The lower body of a serving robot is a round skirt in two halves. The rear half is also the door to the batteries. Heights are from the floor, radii from the robot's axis.

- Plinth: steel, radius 240 mm, top edge at 95 mm. Spills must run off outside it.
- M4 threads behind the plinth at 86 mm, at 38° and 60° either side of straight back.
- Waist: M4 threads under the skirt at 650 mm, 78° either side of straight back. The torso's rear edge, radius 117 mm, starts at 668 mm.
- Batteries: their corners reach a radius of 256 mm, up to 284 mm high.
- Front half: meets this one on the plane through the axis, and is drawn to match.
- Must come off rearward, by itself, with a hand tool.
- Stay within a radius of 350 mm. Knocked by feet and chairs; 200 a year.

A large double-curved cover at 200 a year points to vacuum forming: ABS, painted, with a 4 mm wall because chairs will hit it. As half of a round body, it pulls straight off its tool toward the rear, although it bulges in the middle.

The batteries set the shape. At 284 mm the inside radius is still about 259 mm, just clear of their corners. Below that the skirt swells to 300 mm, and above it one long curve runs in to about 113 mm at the waist.

An upright hem starts at 77 mm and laps 18 mm over the plinth, 0.2 mm outside it, so drips fall clear. The top edge ends just below 668 mm, under the torso, so nothing traps the skirt when it is pulled back.

Six screws hold it. Their 6 mm holes give each M4 screw 1 mm all round for scatter in the frame.

CAD program (CadQuery, mm):

```python
"""Rear skirt. It ends under the back's edge, so it comes off by itself for the batteries and fuses."""

from math import asin, copysign, cos, degrees, radians, sin, tan
import cadquery as cq

SKIRT = ((244.2, 72), 0, (21.2,), (5, 70), (27.8,), (40, -14), (2670, -26), (10,))  # it begins with an upright hem that laps over the plinth
SKIRT_WALL = 4
HEM_Z = 77
WAIST_Z = 668
SEAM = 0.12  # how far each trimmed edge stands back from what it meets
SHELL_HOLE = 6
BRACKET_TURNS = {"rear": (30, 52, 128, 150), "front": (30, 76, 104, 150)}  # on each half of plinth and skirt
HEM_SCREW_Z = 86
SKIRT_SCREW_Z, SKIRT_SCREW_TURNS = 650, (12, 168)


def meridian(profile, inset=0):
    """A profile's edges in the XZ plane, inset below the outer surface: two points for a line, three for an arc."""
    (r, z), lean, *steps = profile
    r, z = r - inset * cos(radians(lean)), z + inset * sin(radians(lean))
    edges = []
    for size, *end in steps:
        a = radians(lean)
        if end:
            radius = copysign(size, lean - end[0]) - inset
            turns = [radians((lean + end[0]) / 2), radians(end[0])]
            points = [(r + (cos(b) - cos(a)) * radius, z + (sin(a) - sin(b)) * radius) for b in turns]
            lean = end[0]
        else:
            points = [(r + sin(a) * size, z + cos(a) * size)]
        edges.append([(r, z), *points])
        r, z = points[-1]
    return edges


def wall_section(profile, wall):
    outer, inner = meridian(profile), meridian(profile, wall)
    across = [outer[-1][-1], inner[-1][-1]]
    back = [edge[::-1] for edge in reversed(inner)]
    section = cq.Workplane("XZ").moveTo(*outer[0][0])
    for _, *middle, end in [*outer, across, *back]:
        section = section.threePointArc(middle[0], end) if middle else section.lineTo(*end)
    return section.close()


def spot(profile, z):
    """Radius and lean of the outer surface at a height."""
    _, lean, *steps = profile
    for (size, *end), edge in zip(steps, meridian(profile)):
        r, low = edge[0]
        if edge[-1][1] >= z:
            if not end:
                return r + (z - low) * tan(radians(lean)), lean
            radius = copysign(size, lean - end[0])
            a = asin(sin(radians(lean)) - (z - low) / radius)
            return r + (cos(a) - cos(radians(lean))) * radius, degrees(a)
        if end:
            lean = end[0]
    raise ValueError("the profile does not reach this height")


def shell_holes(profile, z, turns):
    """Drills square to the outer surface, each turned so many degrees round from +x."""
    r, lean = spot(profile, z)
    normal = (cos(radians(lean)), 0, -sin(radians(lean)))
    drill = (
        cq.Workplane(cq.Plane(origin=(r, 0, z), xDir=(0, 1, 0), normal=normal))
        .circle(SHELL_HOLE / 2)
        .extrude(1.5 * SKIRT_WALL, both=True)
    )
    return [drill.rotate((0, 0, 0), (0, 0, 1), turn) for turn in turns]


def trim_box(half, depth, low, high):
    """What is left of a formed half after trimming."""
    return (
        cq.Workplane("XY")
        .box(2 * half, depth - 2 * SEAM, high - low, centered=(True, False, False))
        .translate((0, SEAM, low))
    )


def skirt_holes(half):
    return shell_holes(SKIRT, HEM_SCREW_Z, BRACKET_TURNS[half]) + shell_holes(SKIRT, SKIRT_SCREW_Z, SKIRT_SCREW_TURNS)


half = "rear"
top = WAIST_Z - SEAM

skirt = (
    wall_section(SKIRT, SKIRT_WALL)
    .revolve(180, (0, 0, 0), (0, 1, 0))
    .intersect(trim_box(350, 350, HEM_Z, top))
)
for hole in skirt_holes(half):
    skirt = skirt.cut(hole)

result = skirt
```
